A robot shakes and pours cocktails from this vessel. It holds at least half a litre, touches food, and comes out for washing. Datum: the upper face of the frame's top plate.

- The top plate has an 84.4 mm hole. A soft flat ring, 86 to 97 mm across, lies round it and is squeezed to 1 mm under the vessel's rim.
- The frame's bottom plate lies 114 mm below the datum, with a hole on the axis for an M4 screw from below.
- The lid's plug is 81 mm across and enters 8.6 mm. Its seal sits in a groove of 77 mm diameter, is 3 mm thick, and wants a sixth of squeeze.
- The frame's skin is 100 mm across outside, flush with the datum. It is half-round in front, about the vessel's axis, and runs straight back from there on both sides. The robot pours by tipping the vessel to one side. Poured drink must not run down the skin.
- Pressure up to 0.1 bar while shaking.
- 300 a year.

The lid's seal sets the bore: 77 + 2 × 2.5 = 82 mm. With a 1 mm wall the outside is 84 mm and drops into the 84.4 mm hole. The vessel is 107 mm high to the underside of its rim, which holds about 0.56 l and leaves 8 mm above the bottom plate for a tapped stud, welded on later.

The rim is a flat flange of 101 mm. It presses on the soft ring, and stands 0.5 mm beyond the skin at the sides and round the front, so drink breaks off its edge there. From 7 mm behind the vessel's axis the rim lies within the frame, and drink would run on to the top plate and down the skin. A stream poured straight over a side can reach that far, so the robot must dip the vessel's front by 20 degrees as it pours, which brings the rim's lowest point 17 mm forward. There is no spout, so it pours alike to left and right. The floor meets the wall in a 10 mm inside radius that a brush can reach. A 2 mm radius at the mouth guides the lid's seal in.

Stainless 304 suits food and acid juice. At 300 a year it is spun from a round blank over a simple former, in three stages with anneals between, and polished. Drawing dies would cost far more.

CAD program (CadQuery, mm):

```python
"""Cup. z = 0 is the underside of its floor, 106 below the upper face of the frame's top plate."""

import cadquery as cq

SKIN = 1
CUP_D = 84
CUP_H = 107
CUP_FLANGE = 101

CUP_CORNER, CUP_LIP = 10, 1

r, lip = CUP_D / 2, CUP_FLANGE / 2
outside = (
    cq.Workplane("XZ")
    .moveTo(0, 0)
    .lineTo(r - SKIN - CUP_CORNER, 0)
    .tangentArcPoint((r, CUP_CORNER + SKIN), relative=False)
    .lineTo(r, CUP_H - CUP_LIP)
    .tangentArcPoint((r + CUP_LIP, CUP_H), relative=False)
    .lineTo(lip, CUP_H)
)
section = (
    outside.lineTo(lip, CUP_H + SKIN)
    .lineTo(r + CUP_LIP, CUP_H + SKIN)
    .tangentArcPoint((r - SKIN, CUP_H - CUP_LIP), relative=False)
    .lineTo(r - SKIN, SKIN + CUP_CORNER)
    .tangentArcPoint((r - SKIN - CUP_CORNER, SKIN), relative=False)
    .lineTo(0, SKIN)
    .close()
)
cup = section.revolve(360, (0, 0, 0), (0, 1, 0))

result = cup
```
